- 60 a year, for the top of the mast on a hand-steered lifter. It steadies the steering column.
- Datum: top face of the mast's top plate, on the column's axis.
- Top plate: 12.7 mm thick, bored Ø44.
- Column: zinc-plated steel tube, Ø38.1, turning 80° each way by hand.
- Above: a boss on the column, its underside 12.3 mm over the plate.
- Beside: two fixed posts, their nearest surfaces 49.8 mm from the axis.
- Load: about 0.5 kN sideways from pulling and leaning on the tiller.
- Rain and dust; nobody will grease it.

Slow turning, a light load and no grease point to a plastic bearing. Acetal runs dry on the plated tube and doesn't rust. A mould wouldn't pay for sixty a year, so the bush is turned from bar.

The bore is turned to 38.4 mm, 0.3 mm over the column. Pressing the thin shank into the plate closes it there by about 44.08 − 44 = 0.08 mm, which leaves about 0.22 mm of play. The shank is 44.08 mm, a light press in the plate, with a 2 mm taper to start it. At 16 mm long it passes through the plate by 3.3 mm, so the taper lies below the seat and the full diameter grips all the way.

A 54 mm flange rests on the plate and carries the bore up another 11.5 mm, ending 0.8 mm short of the turning boss. The bearing is then 27.5 mm long, and 500 N presses on it with only 500 / (38.1 × 27.5) = 0.5 MPa.

CAD program (build123d, mm):

```python
"""Column bush."""

from build123d import *

COLUMN_D = 38.1


def outline(*corners):
    """A polygon; a third number rounds that corner."""
    with BuildSketch() as sketch:
        Polygon(*[c[:2] for c in corners], align=None)
        for x, y, radius in (c for c in corners if len(c) == 3):
            fillet(sketch.vertices().sort_by_distance((x, y, 0))[0], radius)
    return sketch.sketch


def lathe_profile(*corners):
    """Half a section from (diameter, z) corners, to revolve about z."""
    return Plane.XZ * outline(*[(c[0] / 2, *c[1:]) for c in corners])


with BuildPart() as bush:
    revolve(lathe_profile((COLUMN_D + 0.3, -16), (42.5, -16), (44.08, -14), (44.08, 0), (54, 0), (54, 11.5), (COLUMN_D + 0.3, 11.5)), Axis.Z)

result = bush.part
```
